We need the small key that changes the mode on an electronic pipette; the thumb presses it and it works a switch inside. Take the centre of its top face at rest as datum, z up, y to the rear. The cover has an opening 6.0 × 5.0 mm with 1 mm corners, and its underside is at z = −2.8. The switch's plunger is 1.7 wide, spans y = 1.1 to 1.95, tops out at z = −8.8, and moves 0.3 mm at 2.2 N; its dome returns the key. The circuit board's edge is close by, at z = −9.3 and y = 2.2 to 3.2, and must not be touched. At z = −6.8 the handle offers a channel 2.6 wide with its floor at y = −1.6, and a post at y = 3.4 faces it. The key mustn't fall out or hold the switch down. It gets wiped with ethanol. 5,000 a year.

The key must slide freely in a narrow channel for a travel of only 0.3 mm, so it is moulded in acetal, which runs on the handle's plastic without grease.

The head is 5.6 × 4.6 mm, 0.2 clear of the opening on every side, with its top edge rounded. A flange 0.9 mm thick reaches 0.8 mm past the opening on two sides and keeps the key in. Its top is at z = −3.1, 0.3 below the cover, and this play keeps the cover from pressing the switch.

The stem is 2.4 × 4.7 mm, with 0.15 to 0.25 mm of room between channel and post, so the key tips only slightly when it is pressed at a corner. It ends at z = −8.8, on the plunger. Fully pressed it reaches −9.1, still 0.2 above the board's edge. Head and stem start in one plane, where the mould parts, and taper away from it.

The model, in build123d:

```python
"""Mode key. Origin on its top face."""

from build123d import *

DRAFT = 0.7
CEILING = 101.4
KEY_Y = -9.7
KEY_L = 5.6
KEY_W = 4.6
KEY_TOP = 104.2
KEY_STEM = 2.4
KEY_FOOT = -11.2
KEY_PLAY = 0.3
BOARD_Y = -6.5
SWITCH_AT = 93.3
PLUNGER = 2.1


def box(x0, x1, y0, y1, z0, z1):
    return Solid.make_box(x1 - x0, y1 - y0, z1 - z0, Plane((x0, y0, z0)))


shoulder = CEILING - KEY_PLAY - KEY_TOP
with BuildPart() as key:
    with BuildSketch(Plane.XY.offset(shoulder)):
        RectangleRounded(KEY_L, KEY_W, 0.8)
    extrude(amount=-shoulder, taper=1)
    fillet(key.edges().group_by(Axis.Z)[-1], 0.4)
    add(box(-KEY_L / 2 - 1, KEY_L / 2, -0.8, KEY_W / 2 + 1, shoulder - 0.9, shoulder))  # flange
    with BuildSketch(Plane.XY.offset(shoulder)), Locations((0, (KEY_FOOT + BOARD_Y) / 2 - KEY_Y)):  # stem
        Rectangle(KEY_STEM, BOARD_Y - KEY_FOOT)
    extrude(amount=SWITCH_AT + PLUNGER - KEY_TOP - shoulder, taper=DRAFT)

result = key.part
```
